Leads to a lowered projector zigzag down a folding scissor stack and need holding at its cross rods. Each rod is 10 mm in diameter plus a coat of 0.06 mm, and the guide must stay where it is put along it. One lead, 5 to 7 mm thick, runs along the rod at the guide and has to go in sideways, since its plugs are already fitted; a 2.4 mm earth wire lies beside the power lead, which is 6.5 mm thick. When the stack folds, the next rod's surface comes to 25 mm from this rod's axis. Loads are a few newtons, indoors. The yearly number is 12,000.

Snapping in a lead calls for a springy material, and 12,000 a year pays for a small mould, so this is polypropylene.

The guide is a cup 36 mm across and 14 mm long, 7 mm short of the next rod when folded. It has a hub, a floor and a rim, all about 2 mm thick, so it cools evenly. The walls are drafted and every opening faces the core, so the mould needs no slides.

The bore is 9.9 mm, 0.22 mm tight on the coated rod. Only a 3 mm band grips in full; the rest widens and is clear of the rod after another 3.7 mm, so the guide pushes on by hand tool.

A curved window, 7.6 mm wide, lets the lead lie beside the rod. A slit from the rim opens into one end of it. At 4.4 mm it is narrower than the thinnest lead, which must be squeezed through and then stays in. The earth wire goes in first, to the closed end, and the 6.5 mm power lead shuts it in, since it leaves only 1.1 mm of the window's width. A lead under 5.2 mm would let the wire slip past.

CAD program (FreeCAD, mm):

```python
"""Cable guide. A cup, pushed on its rod. A lead snaps sideways through the slit and lies along the rod in the window, so its plugs needn't pass."""

import math
import FreeCAD as App
import Part
from FreeCAD import Vector

SHEET = 2
EYE_D = 36
EYE_W = 14
EYE_BORE = 9.9
EYE_SEAT = 3
EYE_R = 11.3
EYE_SLOT = 7.6
EYE_ARC = 30
EYE_SLIT = 4.4
CHAMFER = 0.5
EYE_OUTLINE = [(EYE_D / 2, -EYE_W / 2), (EYE_D / 2 - 0.7, EYE_W / 2), (EYE_BORE / 2 + CHAMFER, EYE_W / 2), (EYE_BORE / 2, EYE_W / 2 - 1)]


def circles_at(shape, z):
    return [e for e in shape.Edges if isinstance(e.Curve, Part.Circle) and abs(e.Curve.Center.z - z) < 0.01]


bore, rim, half = EYE_BORE / 2, EYE_D / 2, EYE_W / 2
room = [(bore + 1.9, -half), (bore + 2.1, half - SHEET), (rim - 2.6, half - SHEET), (rim - SHEET, -half)]
outline = [*EYE_OUTLINE, (bore, half - 1 - EYE_SEAT), (bore + 0.3, -half), *room]
profile = Part.makePolygon([Vector(x, 0, z) for x, z in [*outline, outline[0]]])
guide = Part.Face(profile).revolve(Vector(0, 0, 0), Vector(0, 0, 1), 360)
guide = guide.makeFillet(2, [max(circles_at(guide, half), key=lambda e: e.Curve.Radius)])
guide = guide.makeFillet(1, circles_at(guide, half - SHEET))

# window: an arc slot with round ends
s, c = math.sin(math.radians(EYE_ARC)), math.cos(math.radians(EYE_ARC))
end_r = EYE_SLOT / 2
outer, inner = EYE_R + end_r, EYE_R - end_r
tip_x, tip_y = EYE_R * s + end_r * c, -EYE_R * c + end_r * s
outer_left, outer_right = Vector(-outer * s, -outer * c, 0), Vector(outer * s, -outer * c, 0)
inner_left, inner_right = Vector(-inner * s, -inner * c, 0), Vector(inner * s, -inner * c, 0)
arcs = [
    Part.Arc(outer_left, Vector(0, -outer, 0), outer_right),
    Part.Arc(outer_right, Vector(tip_x, tip_y, 0), inner_right),
    Part.Arc(inner_right, Vector(0, -inner, 0), inner_left),
    Part.Arc(inner_left, Vector(-tip_x, tip_y, 0), outer_left),
]
window = Part.Face(Part.Wire([arc.toShape() for arc in arcs])).extrude(Vector(0, 0, half))

# slit: from the end of the window out through the rim
slit_low = (EYE_SLIT + 0.5) / 2
slit_top = slit_low - EYE_W / math.tan(math.radians(89))
section = [(-slit_low, -half), (slit_low, -half), (slit_top, half), (-slit_top, half), (-slit_low, -half)]
slit = Part.Face(Part.makePolygon([Vector(EYE_R, y, z) for y, z in section])).extrude(Vector(rim, 0, 0))
slit.rotate(Vector(0, 0, 0), Vector(0, 0, 1), EYE_ARC - 90)

result = guide.cut(window).cut(slit).removeSplitter()
Part.show(result)
```
